Liquid spilled on a lab robot's deck can seep through screw holes above the mains parts. We want a tray that catches it and leads it away.

Measure from the centre of the plate rack above, x outward, z from the underside of the 6 mm aluminium plate that carries the rack. The tray hangs from this plate, which spans x = -99 to 72 and y = ±103.

- The deck's holes lie between x = -95 and 68.
- Four 12 mm posts pass down at (-79, ±92) and (26, ±92).
- Below are a power supply, a mains inlet that runs out to the end panel at x = 87, and a circuit board that runs inward from x = -89.
- The chassis below has its edges at y = ±100. The housing's wall is at ±105, and its floor has drains.

Room: x = -125 to 77, z = -20 to 5. Load: a spilled microplate's liquid, under 2 N. Expect water, reagents and 70% ethanol. Yearly quantity: 400.

The liquid may leave only where nothing electrical lies below, and that is the gap between chassis and housing wall. So the tray is open at both sides, y = ±103, and closed at its inner and outer ends.

It is 206 mm wide, which puts each open edge 3 mm beyond the chassis. Liquid drops past the chassis to the floor's drains. The two ends have lips 10 mm high. The inner one keeps liquid off the rest of the circuit board, and the outer one off the mains inlet. At 182.5 mm long, the tray reaches past all the deck's holes.

I make it from 1.5 mm aluminium 5052-H32, laser-cut and bent twice; this alloy bends well and doesn't rust. Four 3.4 mm holes take screws into 8 mm standoffs under the plate.

The posts pass through 16 mm holes, and each hole takes an EPDM grommet with an 11 mm bore, which grips the 12 mm post. Open 14 mm holes would make assembly easier, but liquid could run down a post and reach the chassis beside the power supply. The tray is flat, and the rims of four such holes add up to 176 mm, against 365 mm of open edge, so a good part of a spill would leave through them. EPDM stands water and 70% ethanol. The grommets are bought for 1.5 mm sheet, with a flange of at most 22 mm, which stays within the tray's open edge. They go into the tray first, and are then pushed down over the posts with it.

The part in build123d (millimetres):

```python
"""Drip tray. Hangs under the rack plate, over supply, inlet and board. What seeps through the deck runs off its open sides, past the chassis, to the floor's drains.
The rack's centre is at x = 274 here, and z = 0 is the tray's underside, 9.5 below the underside of the rack plate."""

from build123d import *

SHEET = 1.5
RACK_W = 206
POST_D = 12
POST_XY = [(x, y) for x in (195, 300) for y in (-92, 92)]
TRAY_X, TRAY_LIP, TRAY_XY = (168, 350.5), 10, [(x, y) for x in (232, 322) for y in (-96, 96)]
CLEAR = {2: 2.4, 2.5: 2.9, 3: 3.4, 4: 4.5}
Z = Vector(0, 0, 1)
SINKS = (Align.CENTER, Align.CENTER, Align.MAX)


def level(points, z):
    return [(x, y, z) for x, y in points]


def spots(points, out, frame=Location()):
    """A place at each point, its z along out."""
    return [frame * Plane(p, z_dir=out).location for p in points]


def drill(points, out, d, depth):
    with Locations(*spots(points, out)):
        Cylinder(d / 2, depth, align=SINKS, mode=Mode.SUBTRACT)


near, far = TRAY_X
with BuildPart() as tray:
    with BuildSketch(Plane.XZ) as section:
        Polygon((near, 0), (far, 0), (far, TRAY_LIP), (far - SHEET, TRAY_LIP), (far - SHEET, SHEET), (near + SHEET, SHEET), (near + SHEET, TRAY_LIP), (near, TRAY_LIP), align=None)
        fillet(section.vertices().group_by(Axis.Y)[1], SHEET)
        fillet(section.vertices().group_by(Axis.Y)[0], 2 * SHEET)
    extrude(amount=RACK_W / 2, both=True)
    drill(level(POST_XY, SHEET), Z, POST_D + 4, SHEET)  # each takes an EPDM grommet with an 11 bore, which grips the post
    drill(level(TRAY_XY, SHEET), Z, CLEAR[3], SHEET)

result = tray.part
```
